When a surge module is pulled from its socket, a sliding cover must hide three live contact slots from fingers; with three sockets per unit, 60,000 are needed a year, for -25 to 60 °C. With x right and z up from the socket's middle, the slots are 2.4 × 9 mm at x 0, z -17.5, 13 and 25, and the cover moves 3.4 mm left to shut, in a cavity 24.6 × 64.6 mm and 3.8 mm deep. Fixed ribs 1.4 mm wide at z ±6, x -5.1 to 5.2, guide and stop it, a coil spring of 3.4 mm outside diameter pushes it from the wall at x 12.3, and the module's wedge-shaped key, 6 mm high and growing from 1 to 5.4 mm wide from x 0, drives it open before the blades arrive.

The cover has to move freely in a shallow cavity and stay flat. I mould it in flame-retardant PBT with 30 % glass, which is stiff and keeps its size in the heat.

Its own slots match the socket's, 2.4 mm wide. A shift of 3.4 mm therefore leaves 3.4 - 2.4 = 1 mm of solid plate beyond each opening's edge.

The plate is 1.6 mm thick. Three runners behind it bring the depth to 3.5 mm, so it has 0.3 mm of play in the cavity.

Guide slots 14.2 mm long run on ribs 10.3 mm long. That allows 3.9 mm: the 3.4 mm stroke and 0.5 mm to spare beyond the open position.

The key pushes on the right side of its hole. A 0.9 mm chamfer leads it in, and a block behind the plate deepens the bearing face. The spring sits in a 3.8 mm wide recess on a 1.8 mm square peg, so it cannot slip out sideways.

The part in FreeCAD (millimetres):

```python
"""Shutter."""

import math

import FreeCAD as App
import Part
from FreeCAD import Vector

MOD_W = 24
WALL, RIB, DRAFT, PLAY = 2, 1.4, 0.6, 0.2
LINE, NEUTRAL, SENSE = BLADES = -17.5, 13, 25  # z
BLADE_W = 8
KEY_W = 5.4
KEY_T = 6
BAY_W = MOD_W + 0.6
SKIRT = 5.8
SLOT_W = 2.4
KEYWAY = ((-1, KEY_W + 2 * PLAY), (-KEY_T / 2 - 0.5, KEY_T / 2 + 0.5))
SHUTTER_X = (-7, 10)
SHUTTER_H = 63
SHUTTER_T = 1.6
SHUTTER_SEAT = 6.8
SHUTTER_LEAD, SHUTTER_PIP = 0.9, 1.8  # chamfer for the key, square peg in the spring
GUIDE_X = (-5.6, 8.6)
GUIDE_Z = 6
SHUTTER_SPRING = (3.4, 0.3, BAY_W / 2 - SHUTTER_SEAT)
SIDES = (-1, 1)


def span(size, middle=0):
    return middle - size / 2, middle + size / 2


def block(x, y, z):
    """Box between two levels on each axis."""
    return Part.makeBox(x[1] - x[0], y[1] - y[0], z[1] - z[0], Vector(x[0], y[0], z[0]))


def drafted(x, y, z, draft):
    """Block whose four flanks lean in along +y."""
    d = (y[1] - y[0]) * math.tan(math.radians(draft))
    return Part.makeWedge(x[0], y[0], z[0], z[0] + d, x[0] + d,
                          x[1], y[1], z[1], z[1] - d, x[1] - d)


def blade_slots(y, x=0):
    """Ways for the three blades."""
    return [block(span(SLOT_W, x), y, span(BLADE_W + 1, z)) for z in BLADES]


SHUTTER_D = SKIRT - WALL - 0.3

shutter = block(SHUTTER_X, (0, SHUTTER_T), span(SHUTTER_H))
corners = [e for e in shutter.Edges if abs(e.Length - SHUTTER_T) < 1e-6]
shutter = shutter.makeFillet(2, corners)

ribs = []
for z in (-26, -10, (NEUTRAL + SENSE) / 2):  # runners
    ribs.append(drafted(SHUTTER_X, (SHUTTER_T, SHUTTER_D), span(RIB, z), 1))
ribs.append(drafted((KEY_W, SHUTTER_SEAT), (SHUTTER_T, SHUTTER_D), span(6), DRAFT))
shutter = shutter.multiFuse(ribs).removeSplitter()

shutter = shutter.cut(block((SHUTTER_SEAT, SHUTTER_X[1]), (0, SHUTTER_D), span(SHUTTER_SPRING[0] + 2 * PLAY)))
peg = block((SHUTTER_SEAT - 1, SHUTTER_X[1]), span(SHUTTER_PIP, SHUTTER_D / 2), span(SHUTTER_PIP))
shutter = shutter.fuse(peg).removeSplitter()

holes = blade_slots((0, SHUTTER_T))
left = KEYWAY[0][0]  # it bears on the key with the chamfered side of this hole
bottom, top = KEYWAY[1]
profile = [(left, 0), (KEY_W + SHUTTER_LEAD, 0), (KEY_W, SHUTTER_LEAD), (KEY_W, SHUTTER_T), (left, SHUTTER_T), (left, 0)]
keyway = Part.Face(Part.makePolygon([Vector(x, y, bottom) for x, y in profile]))
holes.append(keyway.extrude(Vector(0, 0, top - bottom)))
for s in SIDES:
    holes.append(block(GUIDE_X, (0, SHUTTER_T), span(RIB + 2 * PLAY, s * GUIDE_Z)))
shutter = shutter.cut(holes)

result = shutter.removeSplitter()
Part.show(result)
```
